Design the planet gear for the fast stage of a small gearbox, which has three of them, so 9,000 a year. It meshes with a 24-tooth sun on the stage's axis and a 96-tooth fixed ring, both of module 0.6 and 20° pressure angle, on an orbit of 18 mm radius, and it carries a drawn-cup needle bearing, 14 mm outside and 10 mm long, that runs on a 10 mm pin. Two thrust washers, 10.5 mm apart, bound it along the axis; the pin load reaches 650 N at peak, the gear turns at up to 3,200 rpm on its pin in grease, and low backlash matters.

Half the difference between ring and sun gives (96 - 24) / 2 = 36 teeth, and 0.6 x (24 + 36) / 2 = 18 mm confirms the orbit. The gear is 10.3 mm wide, so the washers leave 0.2 mm of play and the 10 mm bearing cup stays within its faces.

Each planet tooth is loaded on one flank by the sun and on the other by the ring, with about 325 N per mesh. That calls for hard flanks over a tough core: 16MnCr5, turned, hobbed and case-hardened.

The bore is ground to 13.98 mm after hardening, to press the cup in by 0.02 mm. Between bore and tooth root 3 mm of rim remains, five times the module, which supports the teeth. The teeth are thinned by only 0.02 mm to keep backlash low. Plain faces let the hob pass straight through.

The part in build123d (millimetres):

```python
"""Input planet."""

import functools
import math
from build123d import *

EDGE = 0.3  # broken edge
HOUSED = 0.02  # N7 bearing seat, under the nominal size
MODULE, PRESSURE_ANGLE, BACKLASH = 0.6, 20, 0.02  # the last is taken off each gear's tooth thickness
PLANET_TEETH = 36
PLANET_D = MODULE * (PLANET_TEETH + 2)
INPUT_FACE = 10.5
END_PLAY = 0.1
INPUT_NEEDLES = (10, 14, 10)  # HK 1010: the drawn cup is the needles' outer raceway
INPUT_PLANET_BORE = INPUT_NEEDLES[1] - HOUSED


def polar(r, angle):
    return (r * math.cos(math.radians(angle)), r * math.sin(math.radians(angle)))


def chamfered(outline):
    """A turned outline as plain (diameter, z) points, with its chamfers worked in."""
    points = []
    for k, (d, z, *size) in enumerate(outline):
        if not size:
            points.append((d, z))
            continue
        for other in (outline[k - 1], outline[(k + 1) % len(outline)]):
            share = size[0] / math.hypot((other[0] - d) / 2, other[1] - z)
            points.append((d + (other[0] - d) * share, z + (other[1] - z) * share))
    return points


def half_section(outline):
    with BuildSketch(Plane.XZ) as section:
        with BuildLine():
            Polyline([(d / 2, z) for d, z in chamfered(outline)], close=True)
        make_face()
    return section.sketch


def flanks(teeth, radii, thinner, first=0):
    """For each involute tooth, the points of its rising and its falling flank at these radii."""
    alpha = math.radians(PRESSURE_ANGLE)
    base = MODULE * teeth / 2 * math.cos(alpha)

    def half(r):
        roll = math.acos(min(base / r, 1))
        return math.degrees((math.pi / 2 - thinner / MODULE) / teeth + math.tan(alpha) - alpha - math.tan(roll) + roll)

    middles = [first + 360 * k / teeth for k in range(teeth)]
    return [([polar(r, a - half(r)) for r in radii], [polar(r, a + half(r)) for r in reversed(radii)]) for a in middles]


@functools.cache
def tooth_gaps(teeth):
    """What the hob takes from a blank."""
    pitch = MODULE * teeth / 2
    root, base = pitch - 1.25 * MODULE, pitch * math.cos(math.radians(PRESSURE_ANGLE))
    (_, falling), (rising, _) = flanks(teeth, (root, base, pitch, pitch + 1.1 * MODULE), BACKLASH)[:2]
    with BuildSketch() as gap:
        with BuildLine():
            ThreePointArc(falling[:3])
            Polyline(falling[2], falling[3], rising[0], rising[1])
            ThreePointArc(rising[1:])
            Line(rising[3], falling[0])
        make_face()
    with BuildSketch() as gaps:
        with PolarLocations(0, teeth):
            add(gap.sketch)
    return gaps.sketch


def planet_blank(face, bore):
    width = face - 2 * END_PLAY
    return [(bore, 0, EDGE), (PLANET_D, 0), (PLANET_D, width), (bore, width, EDGE)]


blank = planet_blank(INPUT_FACE, INPUT_PLANET_BORE)
teeth = PLANET_TEETH
width = INPUT_FACE

with BuildPart() as gear:
    revolve(half_section(blank), Axis.Z)
    extrude(tooth_gaps(teeth), amount=width, dir=(0, 0, 1), mode=Mode.SUBTRACT)

result = gear.part
```
